This small part passes a spring's lift to a pivoting 3 mm wire and guides the wire's upper end. Quantity: 1,200 a year, two per carrier.

Heights are measured down from the face where a 7 mm blind bore starts. The bore's floor is at 14 mm, and a slot breaks into its side below 6 mm. The wire stands on the bore's axis, ending at 9 mm, and bends away 2.5 mm above the face. A finger pushes it down 5 mm until it touches the floor; nothing else may touch first. The spring stands on the floor around the wire: 4.7 mm outside, 19 mm free, 0.52 N/mm, about 5 mm when solid. It should lift with at least 3 N at rest. The wire also pushes sideways with some 22 N. Deionised water gets in, and there's no room for a screw.

Spring, wire and bore share one axis, so this is a turned cup in stainless 304, mouth down over the spring. It's blackened.

The outside is 6.7 mm, free to turn and slide in the 7 mm bore. The body is 8.5 mm long and flush with the face at rest. Its upper 6 mm bears above the side slot and takes the 22 N. Pushed down 5 mm, its mouth is still 0.5 mm off the floor when the wire's end lands.

The cup is 5.1 mm wide and 7 mm deep. That leaves the spring 12.5 mm long, so it lifts with 6.5 × 0.52 = 3.4 N. Fully pressed it's 7.5 mm, well clear of solid. A shallower cup would shorten the spring and use up that margin.

Above the body, a neck 3.8 mm across fills the 2.5 mm below the wire's bend. Around the 3.02 mm hole its wall is only 0.39 mm, thin enough to crimp onto the wire.

CAD program (CadQuery, mm):

```python
"""Spring collar. Origin: the cup's mouth."""

import cadquery as cq

HEIGHT = 182
NOSE_STEP = 8
NOSE_TOP = HEIGHT - NOSE_STEP
GATE_R, GATE_TOP = 4.5, 181
COLLAR_D, COLLAR_L, COLLAR_CHAMFER, CUP_D, CUP_DEPTH = 6.7, 8.5, 0.4, 5.1, 7
COLLAR_BORE, NECK_D, NECK_L = 3.02, 3.8, GATE_TOP - GATE_R - NOSE_TOP  # its neck is crimped under the bend

collar = (
    cq.Workplane("XY")
    .circle(COLLAR_D / 2)
    .extrude(COLLAR_L)
    .edges("%CIRCLE")
    .chamfer(COLLAR_CHAMFER)
    .faces(">Z")
    .workplane()
    .circle(NECK_D / 2)
    .extrude(NECK_L)
    .faces("<Z")
    .workplane()
    .cboreHole(COLLAR_BORE, CUP_D, CUP_DEPTH)
)

result = collar
```
